This is the output end of a small servo motor. It bolts to the machine and holds the shaft's fixed bearing. Datum: mounting face and axis; lengths run backward; x right, y up, seen from behind.

- Machine: 80 mm square face; pilot 70 h7, 3 mm forward; four M5 on a 90 mm circle at 45°, heads behind.
- Housing: end at 10; bore 68 H6, sealed by a 1.5 mm cord O-ring; section 79 across, flats 45 wide, barrel 74. M3 threads at (−19, 35) and its quarter turns; those screws' heads, 3.4 high with washers, stay behind the mounting face.
- Bearing 35 x 11, front at 4.5, clamped from behind by a ring with three M3 on a 44 mm circle at 90°, 210° and 330°.
- Shaft seal 26 x 5, front at −3. Between it and the bearing a circlip DIN 471 15 x 1 turns with the shaft, from 3.5 to 4.5; it is fitted from the front, before the seal.
- The windings' insulators start at 17.5.
- Bearing load 283 N across, 173 N along; IP65.
- 20,000 a year.

Seats on both sides, screw recesses and a deep hollow would mean much milling from solid. At 20,000 a year I die-cast the flange in A380 and turn only the seats, with 0.5 mm of stock.

The plate is 8 mm thick, with pockets 3.8 mm deep outside the pilot to avoid thick metal. Notches 4.5 mm deep, open to the plate's edges, take the frame screws, whose heads end 1.1 mm behind the mounting face.

A spigot 6 mm long centres the housing. Its groove is 1.15 mm deep from the bore, so the cord is squeezed by 0.35 mm. The spigot ends at 16, clear of the windings.

The bearing hub stops at 15.3, so the bearing stands 0.2 mm proud and the clamping ring presses on it first. The ring's three threads are blind, because a through hole would let water past the shaft seal. The web round the hub is 4 mm thick.

The model, in FreeCAD:

```python
"""Front flange."""

import FreeCAD as App
import Part
from FreeCAD import Vector
from math import acos, asin, atan2, cos, degrees, radians, sin, sqrt, tan

FLANGE_SIZE, FLANGE_T, EAR_R = 80, 8, 8
PILOT_D, PILOT_H = 70, 3  # the usual 80 mm servo flange: pilot 70 h7, holes on 90
MOUNT_PCD, MOUNT_D, MOUNT_MOUTH = 90, 6, 6.4  # four holes for M5; a bare cap screw's head seats round the mouth
BODY_HALF, LOBE_HALF, BARREL_R = 39.5, 22.5, 37  # the cross-shaped section of the body
LOBE_R, ROOT_R = 2.5, 3
HOUSING_AT = 10
SCREW_NEAR, SCREW_FAR = 19, 35  # the frame screws stand in a pinwheel
NOTCH_R, FLANGE_NOTCH_FLARE, FLANGE_NOTCH_DEPTH = 3.8, 25, 4.5
STOCK = 0.5  # on die-cast faces that are machined
DRAFT = 1.5
CORE_DRAFT = 3
LEAD_IN, CAST_R = 0.5, 1.5
M3_CLEAR = 3.4
TAP_DRILL = {2: 1.6, 2.5: 2.05, 3: 2.5, 4: 3.3, 16: 14.5}
FRONT_BEARING, FRONT_BEARING_AT = (15, 35, 11), 4.5  # 6202
SEAL, SEAL_SHOULDER_D = (14, 26, 5), 24  # lip seal
STATOR_SEAT_D = 68
SPIGOT_L, SPIGOT_PLAY, SPIGOT_WALL = 6, 0.02, 3.2  # the middle of g6
ORING_GROOVE_W = 2
ORING_GROOVE_DEPTH = 1.15
ORING_LAND = 1
FLANGE_WEB, FLANGE_HUB_D, BOSS_D = 4, 41, 7.5
POCKET_DEPTH, POCKET_RIM, POCKET_ANGLES = 3.8, 2.1, (54, 105)
KEEPER_AT = FRONT_BEARING_AT + FRONT_BEARING[2]
KEEPER_PCD = 44
KEEPER_ANGLES, KEEPER_THREAD, KEEPER_DRILL = (90, 210, 330), 8, 10  # blind holes, so that none passes the shaft seal
KEEPER_NIP = 0.2  # the bearing stands proud of the hub even at its narrowest; the screws take 0.45 N m
ORIGIN, Z_AXIS = Vector(0, 0, 0), Vector(0, 0, 1)


def polar(r, angle):
    return r * cos(radians(angle)), r * sin(radians(angle))


def pinwheel(x, y):
    return [(x, y), (-y, x), (-x, -y), (y, -x)]


FRAME_SCREWS = pinwheel(-SCREW_NEAR, SCREW_FAR)
KEEPER_SCREWS = [polar(KEEPER_PCD / 2, a) for a in KEEPER_ANGLES]
MOUNT_HOLES = pinwheel(*polar(MOUNT_PCD / 2, 45))


def quarter_turns(shape):
    return [shape.rotated(ORIGIN, Z_AXIS, a) for a in (0, 90, 180, 270)]


def half_section(points):
    """A closed (radius, z) outline, to be revolved about Z."""
    corners = [Vector(r, 0, z) for r, z in points]
    return Part.Face(Part.makePolygon(corners + corners[:1]))


def repeated(arcs, count):
    """An outline's arcs, repeated round the origin."""
    outline = []
    for i in range(count):
        a = 360 / count * i
        c, s = cos(radians(a)), sin(radians(a))
        outline += [(x * c - y * s, x * s + y * c, r, start + a, end + a) for x, y, r, start, end in arcs]
    return outline


def outline_wire(outline, z, grow=0.0):
    """A wire through arcs (x, y, radius, start, end), counterclockwise, with lines in the gaps.

    Arcs that run clockwise are hollow, so they shrink as the outline grows.
    """
    runs = []
    for x, y, r, start, end in outline:
        r += grow if end > start else -grow
        runs.append([Vector(x, y, z) + Vector(*polar(r, a), 0) for a in (start, (start + end) / 2, end)])
    edges = []
    for i, run in enumerate(runs):
        last = runs[i - 1][2]
        if (run[0] - last).Length > 1e-6:
            edges.append(Part.LineSegment(last, run[0]).toShape())
        edges.append(Part.Arc(*run).toShape())
    return Part.Wire(edges)


def drafted(outline, z, height, angle):
    """An outline extruded along z, its sides leaning in by the draft angle."""
    lean = abs(height) * tan(radians(angle))
    return Part.makeLoft([outline_wire(outline, z), outline_wire(outline, z + height, -lean)], True, True)


def drafted_disc(d, z, height, angle):
    lean = abs(height) * tan(radians(angle))
    return Part.makeCone(d / 2, d / 2 - lean, abs(height), Vector(0, 0, z), Vector(0, 0, 1 if height > 0 else -1))


def edges_at(shape, z):
    """The edges that lie in the plane at z."""
    return [e for e in shape.Edges if e.BoundBox.ZMin > z - 0.01 and e.BoundBox.ZMax < z + 0.01]


def plate_outline():
    centre = FLANGE_SIZE / 2 - EAR_R
    return repeated([(centre, centre, EAR_R, 0, 90)], 4)


def cross_outline(inset=0.0):
    """The body's section."""
    half, lobe, barrel = BODY_HALF - inset, LOBE_HALF - inset, BARREL_R - inset
    corner, root = LOBE_R - inset, ROOT_R + inset
    near = lobe + root
    far = sqrt((barrel + root)**2 - near**2)
    turn = degrees(atan2(near, far))
    return repeated([(half - corner, lobe - corner, corner, 0, 90),
                     (far, near, root, -90, turn - 180),
                     (0, 0, barrel, turn, 90 - turn),
                     (near, far, root, 270 - turn, 180),
                     (lobe - corner, half - corner, corner, 0, 90)], 4)


def core_out(outline, depth):
    """A pocket whose floor is the outline and whose mouth lies below it, with draft and a rounded floor."""
    pocket = drafted(outline, depth, -(depth + 1), -CORE_DRAFT)
    return pocket.makeFillet(0.6, edges_at(pocket, depth))


def drilled(d, depth, core, core_depth):
    """A blind hole that runs from z = 0 down: d to depth, then the drill's core and point."""
    return half_section([(0, 0), (d / 2, 0), (d / 2, -depth), (core / 2, -depth), (core / 2, -core_depth),
                         (0, -core_depth - core / 2 / tan(radians(59)))]).revolve(ORIGIN, Z_AXIS, 360)


def spigot_profile(register_d, face):
    """A spigot with its O-ring groove, from the seating face at z = face out to its end."""
    r = (register_d - SPIGOT_PLAY) / 2
    root = register_d / 2 - ORING_GROOVE_DEPTH
    rows = [(r, 0), (r, ORING_LAND), (root, ORING_LAND), (root, ORING_LAND + ORING_GROOVE_W), (r, ORING_LAND + ORING_GROOVE_W),
            (r, SPIGOT_L - LEAD_IN), (r - LEAD_IN, SPIGOT_L)]
    return [(x, face + z) for x, z in rows]


def flange_notches():
    """The seats of the front frame screws, open to the plate's edges."""
    flare, reach = FLANGE_NOTCH_FLARE, 10  # the far corners lie clear of the plate
    outline = [(0, 0, NOTCH_R, 180 + flare, 360 - flare),
               (*polar(reach, 90 - flare), NOTCH_R, -flare, 90),
               (*polar(reach, 90 + flare), NOTCH_R, 90, 180 + flare)]
    notch = drafted(outline, FLANGE_NOTCH_DEPTH, -(FLANGE_NOTCH_DEPTH + 1), -CORE_DRAFT)
    return quarter_turns(notch.translated(Vector(-SCREW_NEAR, SCREW_FAR, 0)))


def flange_pockets():
    """They core out the plate between pilot and edge."""
    r = 1
    first, last = POCKET_ANGLES
    inner, outer, edge = PILOT_D / 2 + 1, MOUNT_PCD / 2 - 1, FLANGE_SIZE / 2 - POCKET_RIM
    # where the corners' centres lie, seen from the axis
    inner_turn = degrees(asin(r / (inner + r)))
    outer_first = first + degrees(asin(r / (outer - r)))
    outer_last = degrees(asin((edge - r) / (outer - r)))
    along = (edge - r + r * cos(radians(last))) / sin(radians(last))
    corner_x = along * cos(radians(last)) + r * sin(radians(last))
    outline = [(*polar(inner + r, first + inner_turn), r, first + inner_turn - 180, first - 90),
               (*polar(outer - r, outer_first), r, first - 90, outer_first),
               (0, 0, outer, outer_first, outer_last),
               (*polar(outer - r, outer_last), r, outer_last, 90),
               (corner_x, edge - r, r, 90, last + 90),
               (*polar(inner + r, last - inner_turn), r, last + 90, last - inner_turn + 180),
               (0, 0, inner, last - inner_turn, first + inner_turn)]
    return quarter_turns(core_out(outline, POCKET_DEPTH))


def flange_neck():
    """It leads from the plate to the housing's section, with a blend at its root."""
    lean = FLANGE_T * tan(radians(DRAFT))  # the draft starts from z = 0
    neck = Part.makeCylinder(FLANGE_SIZE, 1, Vector(0, 0, FLANGE_T - 1))
    neck = neck.fuse(drafted(cross_outline(lean - 0.05), FLANGE_T, HOUSING_AT + STOCK - FLANGE_T, DRAFT))
    neck = neck.makeFillet(CAST_R, [e for e in edges_at(neck, FLANGE_T) if e.Length < 2 * FLANGE_SIZE])
    return neck.common(drafted(plate_outline(), FLANGE_T, HOUSING_AT, DRAFT))


def hub_outline():
    """The bearing hub with the keeper's bosses."""
    hub, boss, at = FLANGE_HUB_D / 2 + 0.7, BOSS_D / 2 + 0.7, KEEPER_PCD / 2
    to_hub, to_boss = hub + CAST_R, boss + CAST_R
    w = degrees(acos((to_hub**2 + at**2 - to_boss**2) / (2 * to_hub * at)))
    v = degrees(acos((to_boss**2 + at**2 - to_hub**2) / (2 * to_boss * at)))
    a = KEEPER_ANGLES[0]
    return repeated([(*polar(to_hub, a - w), CAST_R, a - w + 180, a + v),
                     (*polar(at, a), boss, a - 180 + v, a + 180 - v),
                     (*polar(to_hub, a + w), CAST_R, a - v, a + w - 180),
                     (0, 0, hub, a + w, a + 120 - w)], 3)


def flange_casting():
    """As it leaves the die, which parts at the back of the plate; a skin in the bore takes the sprue."""
    face, floor, top = -PILOT_H - STOCK, FLANGE_WEB - PILOT_H, KEEPER_AT - KEEPER_NIP + STOCK
    spigot_end = HOUSING_AT + SPIGOT_L + STOCK
    casting = drafted(plate_outline(), FLANGE_T, -(FLANGE_T + STOCK), DRAFT)
    casting = casting.cut(flange_notches())
    casting = casting.cut(flange_pockets())
    casting = casting.cut([Part.makeCone(MOUNT_D / 2 - 1, MOUNT_MOUTH / 2, 1.2, Vector(x, y, FLANGE_T - 1.2)) for x, y in MOUNT_HOLES])
    casting = casting.fuse(drafted_disc(PILOT_D + 2 * STOCK, -STOCK, -PILOT_H, CORE_DRAFT))
    casting = casting.fuse(flange_neck())
    casting = casting.fuse(drafted_disc(STATOR_SEAT_D + 2.5 * STOCK, HOUSING_AT + STOCK, SPIGOT_L, DRAFT + 0.5))
    # the room for the end windings, round the bearing hub and the keeper's bosses
    casting = casting.cut(drafted_disc(STATOR_SEAT_D - 2 * SPIGOT_WALL, spigot_end, floor - spigot_end, CORE_DRAFT))
    casting = casting.fuse(drafted(hub_outline(), floor, top - floor, CORE_DRAFT)).removeSplitter()
    casting = casting.makeFillet(1, edges_at(casting, floor))
    casting = casting.cut(drafted_disc(FRONT_BEARING[1] - STOCK, top, FRONT_BEARING_AT + STOCK - top, CORE_DRAFT))
    return casting.cut(drafted_disc(SEAL_SHOULDER_D - STOCK, face, SEAL[2] + STOCK, CORE_DRAFT + 1))


FLANGE_HUB_END = KEEPER_AT - KEEPER_NIP
FLANGE_SPIGOT = spigot_profile(STATOR_SEAT_D, HOUSING_AT)
FLANGE_BEARING_BORE = [(FRONT_BEARING[1] / 2 + LEAD_IN, FLANGE_HUB_END), (FRONT_BEARING[1] / 2, FLANGE_HUB_END - LEAD_IN),
                       (FRONT_BEARING[1] / 2, FRONT_BEARING_AT), (SEAL_SHOULDER_D / 2, FRONT_BEARING_AT)]
FLANGE_SEAL_BORE = [(SEAL[1] / 2 + LEAD_IN, -PILOT_H), (SEAL[1] / 2, LEAD_IN - PILOT_H), (SEAL[1] / 2, SEAL[2] - PILOT_H),
                    (SEAL_SHOULDER_D / 2, SEAL[2] - PILOT_H)]
FLANGE_PILOT = [(PILOT_D / 2 - LEAD_IN, -PILOT_H), (PILOT_D / 2, LEAD_IN - PILOT_H), (PILOT_D / 2, 0)]

inside, spigot_end = STATOR_SEAT_D / 2 - SPIGOT_WALL - 2, HOUSING_AT + SPIGOT_L
keeper_hole = drilled(3, KEEPER_THREAD, TAP_DRILL[3], KEEPER_DRILL)
flange = flange_casting()
# turned: spigot, hub face, bearing and seal bores, pilot and mounting face
turned = half_section([(60, HOUSING_AT), *FLANGE_SPIGOT, (inside, spigot_end), (inside, FLANGE_HUB_END), *FLANGE_BEARING_BORE,
                       *FLANGE_SEAL_BORE[::-1], *FLANGE_PILOT, (60, 0), (60, -10), (0, -10), (0, 20), (60, 20)])
flange = flange.cut(turned.revolve(ORIGIN, Z_AXIS, 360))
flange = flange.cut([Part.makeCylinder(MOUNT_D / 2, 30, Vector(x, y, -10)) for x, y in MOUNT_HOLES])
flange = flange.cut([Part.makeCylinder(M3_CLEAR / 2, 30, Vector(x, y, -10)) for x, y in FRAME_SCREWS])
flange = flange.cut([keeper_hole.translated(Vector(x, y, FLANGE_HUB_END)) for x, y in KEEPER_SCREWS])

result = flange
Part.show(result)
```
